This part carries one free wheel of a small tracked robot, overhung from the side frame. Distances run outward from the frame's mounting face.

- Inward, the frame has a 16 mm bore through 37 mm of metal, then a 5 mm washer with a 13 mm hole.
- Two 15 mm bore bearings sit outboard: the first inner ring starts at 40 mm and the stack ends at 69 mm. The rings are 21.4 mm across outside.
- A cap with an M8 screw clamps the stack from the free end.
- The wheel hub's inner end starts at 38 mm, with a 30 mm opening.
- Radial load: 1,180 N at 56 mm.
- Wet and muddy; 60 a year.

The load overhangs the frame by 56 mm, so the moment at the mounting face is 66 N m. A 30 mm flange, drawn against the frame by an M12 nut, carries it. At 25 N m the nut pulls about 10.4 kN; the resultant then lies 66 / 10.4 = 6.3 mm off centre, inside the 12 mm to the spanner flats.

Stainless steel 303 suits wet use and turns well. The 15.95 mm shank is 36 mm long in 37 mm of metal, so the nut clamps the frame and not the shank's end. The thread relief is 9.4 mm: 10.4 kN gives 150 MPa there.

The body is 22 mm and sees 54 MPa; the journal's root sees 1,180 × 16 / 330 = 57 MPa. A 20 mm shoulder touches only the inner ring. The journal is ground to 14.98 mm for assembly by hand and ends 0.5 mm short of the stack, so the cap clamps the rings.

The model, in build123d:

```python
"""Stub axle."""

from build123d import *

FIT = 0.05  # comes off every spigot, pilot and plain journal
SLIP = 0.02  # comes off a ground seat that is assembled by hand
LEAD = 0.5  # lead-in chamfer
PITCH = {3: 0.5, 4: 0.7, 5: 0.8, 6: 1, 8: 1.25, 10: 1.5, 12: 1.75}
CORE = {3: 2.5, 4: 3.3, 5: 4.2, 6: 5, 8: 6.8, 10: 8.5, 12: 10.2}
TRACK_X = 300
HUB_L = 36
HUB_LIP = 2
WHEEL_BEARING = (15, 21.4, 35, 11)  # 6202: bore, inner ring, outside, width
HUB_SPACER_L, AXLE_SHOULDER_D = 7, 20
HUB_SEAT = HUB_LIP - HUB_L / 2
HUB_STACK = HUB_SEAT + 2 * WHEEL_BEARING[3] + HUB_SPACER_L
AXLE_SHANK_D, AXLE_BODY_D, AXLE_FLANGE_D, AXLE_FLANGE_T, AXLE_FLATS, AXLE_THREAD_L = 16, 22, 30, 8, 24, 23
BEAM_X = 207
BEAM_T = 15
BEAM_OUT = BEAM_X + BEAM_T
SLIDER_T = 22
AXLE_X = BEAM_OUT + SLIDER_T
UP, DOWN = (Align.CENTER, Align.CENTER, Align.MIN), (Align.CENTER, Align.CENTER, Align.MAX)


def section(*corners, plane=Plane.XZ):
    """A closed outline; a third number on a corner is its chamfer."""
    points = []
    for k, corner in enumerate(corners):
        here = Vector(*corner[:2])
        beside = (corners[k - 1], corners[(k + 1) % len(corners)])
        points += [here + (Vector(*p[:2]) - here).normalized() * corner[2] for p in beside] if len(corner) == 3 else [here]
    with BuildSketch(plane) as outline:
        with BuildLine():
            Polyline(points, close=True)
        make_face()
    return outline.sketch


def drilled(d, depth):
    """A plain hole down from each place."""
    Cylinder(d / 2, depth, align=DOWN, mode=Mode.SUBTRACT)


def drill_point(d, depth):
    drilled(d, depth)
    with Locations((0, 0, -depth)):
        Cone(0, d / 2, 0.3 * d, align=DOWN, mode=Mode.SUBTRACT)


def tapped(d, depth):
    """A blind thread, drilled three pitches deeper."""
    drilled(d, depth)
    drill_point(CORE[d], depth + 3 * PITCH[d])


AXLE_SHOULDER = TRACK_X + HUB_SEAT - AXLE_X
AXLE_END = TRACK_X + HUB_STACK - 0.5 - AXLE_X
AXLE_SHANK_L = SLIDER_T + BEAM_T - 1
AXLE_RELIEF = (9.4, 3.5)

shank, journal, tip = (AXLE_SHANK_D - FIT) / 2, (WHEEL_BEARING[0] - SLIP) / 2, -AXLE_SHANK_L - AXLE_THREAD_L
relief_r, relief_z = AXLE_RELIEF[0] / 2, -AXLE_SHANK_L - AXLE_RELIEF[1]
with BuildPart() as axle:
    revolve(section(
        (0, tip), (6, tip, 1.2), (6, relief_z), (relief_r, relief_z), (relief_r, -AXLE_SHANK_L), (shank, -AXLE_SHANK_L, LEAD), (shank, 0),
        (AXLE_FLANGE_D / 2, 0), (AXLE_FLANGE_D / 2, AXLE_FLANGE_T, LEAD), (AXLE_BODY_D / 2, AXLE_FLANGE_T), (AXLE_BODY_D / 2, AXLE_SHOULDER - 4),
        (AXLE_SHOULDER_D / 2, AXLE_SHOULDER - 2), (AXLE_SHOULDER_D / 2, AXLE_SHOULDER), (journal, AXLE_SHOULDER), (journal, AXLE_END, LEAD), (0, AXLE_END)))
    with Locations(*[(0, e * AXLE_FLATS, 0) for e in (-1, 1)]):
        Box(AXLE_FLANGE_D, AXLE_FLATS, AXLE_FLANGE_T, align=UP, mode=Mode.SUBTRACT)  # spanner flats
    with Locations((0, 0, AXLE_END)):
        tapped(8, 16)

result = axle.part
```
